We need the part that keeps a clear dome on the end of an underwater robot's hull. Measure from the hull's end face, outward. The dome's seat has an outside thread M110 x 1.5 from 5 to 14 mm. On its face at 14 mm lies the dome's flange, 107 mm across and 5.5 thick; above it the dome is 94 across. The full hemisphere begins at 29 mm and must stay in view.

Water pressure pushes the dome home. Outward, the hull can reach 0.5 bar over the 86 mm seal before a valve opens. A thruster duct passes 62 mm from the hull's axis, up to 6 mm beyond the hull's end. The dome comes off for service, by hand, in salt and fresh water. Make 200 a year.

The outward load is small: 0.05 MPa over 86 mm is 290 N. So a plastic ring will do, and what matters is that it still unscrews after months in salt water. Acetal doesn't corrode and slides well on the seat's thread. It is turned from tube, which wastes little.

The ring is 116 mm across, 3 mm of wall outside the thread, and leaves about 4 mm to the duct. Its thread runs from 3 to 16.5 mm and covers the whole thread of the seat. A 110.4 mm relief behind it lets the threading tool run out and clears the flange.

The lip bears on the flange at 19.5 mm. It is 3.5 thick, so 290 N shears it with only 0.24 MPa. Its 94.4 mm mouth passes the dome with 0.2 mm all round, and a chamfer keeps it off the flange's inner corner. The ring ends at 23 mm, 6 short of the hemisphere.

The part in build123d (millimetres):

```python
"""Retaining ring."""

from build123d import *

RING_D = 116
RING_FROM = 3
RING_TO = 23
RING_THREAD = 110
DOME_R = 47
DOME_FLANGE = 5.5
SEAT_FACE = 14


def outline(corners, plane=Plane.XY):
    """A closed sketch through corners (u, v) or (u, v, radius)."""
    with BuildSketch(plane, mode=Mode.PRIVATE) as sketch:
        with BuildLine():
            Polyline([c[:2] for c in corners], close=True)
        make_face()
        for u, v, radius in (c for c in corners if len(c) == 3):
            fillet(sketch.vertices().sort_by_distance((u, v, 0))[0], radius)
    return sketch.sketch


def section(*corners):
    """Half section of a round piece through corners (diameter, z) or (diameter, z, radius)."""
    return outline([(c[0] / 2, *c[1:]) for c in corners], Plane.XZ)


lip, mouth, relief = SEAT_FACE + DOME_FLANGE, 2 * DOME_R + 0.4, RING_THREAD + 0.4
with BuildPart() as ring:
    revolve(section((RING_THREAD, RING_FROM), (RING_D - 1.6, RING_FROM), (RING_D, RING_FROM + 0.8), (RING_D, RING_TO - 0.8), (RING_D - 1.6, RING_TO),
                    (mouth + 1, RING_TO), (mouth, RING_TO - 0.5), (mouth, lip + 0.5), (mouth + 1, lip), (relief, lip), (relief, lip - 3), (RING_THREAD, lip - 3)), Axis.Z)

result = ring.part
```
